- Stands in a stack of eleven that cuts a switching arc into short ones and cools them.
- The arc arrives from above and has to be drawn into the stack.
- Two upright plastic cheeks carry the stack. Their inner faces are 12 apart, they are 1 thick, and each has a row of through slots 5.92 high and 0.91 wide at a pitch of 1.9.
- The case's walls stand 7.1 to each side of the middle.
- Between neighbours there must be about 1 mm of air.
- Measured from the slots' middle, 10 mm are free above and 10 below.
- The stack has to hold together while it is carried to the case.
- Up to 15 kA for a few milliseconds; hot, corrosive gas.
- One breaker takes 22, so 22,000,000 are needed a year.

Steel draws an arc toward itself, which copper would not do, and at 22 million a year the piece must be one blanking stroke. So it is flat mild steel, 0.91 thick, nickel plated against rust. At a pitch of 1.9 that leaves 0.99 of air.

The plate is 12 wide, to fill the space between the cheeks, and 19 high in the 20 available. A notch opens toward the arc: 8 wide at the edge, narrowing to 1.4 at a depth of 6, then running on as a slot for 3 more. The steel on both sides pulls the arc down into the notch.

A tab on each side, 6 high, passes through the cheek's 5.92 slot. The 0.08 of squeeze holds the stack together without glue or rivets. The tabs end 7 from the middle, 0.1 short of the case's wall, which then shuts them in.

The model, in CadQuery:

```python
"""Splitter plate."""

import cadquery as cq

PLAY = 0.1
FLOOR = 7.1  # inner face of the side walls
PLATE_T, PLATE_H, PLATE_HALF, PLATE_TAB = 0.91, 19, 6, 6


def splitter_plate_blank():
    top, tab = PLATE_H / 2, PLATE_TAB / 2
    half = [(PLATE_HALF, -top), (PLATE_HALF, -tab), (FLOOR - PLAY, -tab), (FLOOR - PLAY, tab), (PLATE_HALF, tab), (PLATE_HALF, top),
            (4, top), (0.7, top - 6), (0.7, top - 9)]
    return half + [(-x, y) for x, y in reversed(half)]


plate = cq.Workplane("XY").polyline(splitter_plate_blank()).close().extrude(PLATE_T / 2, both=True)

result = plate
```
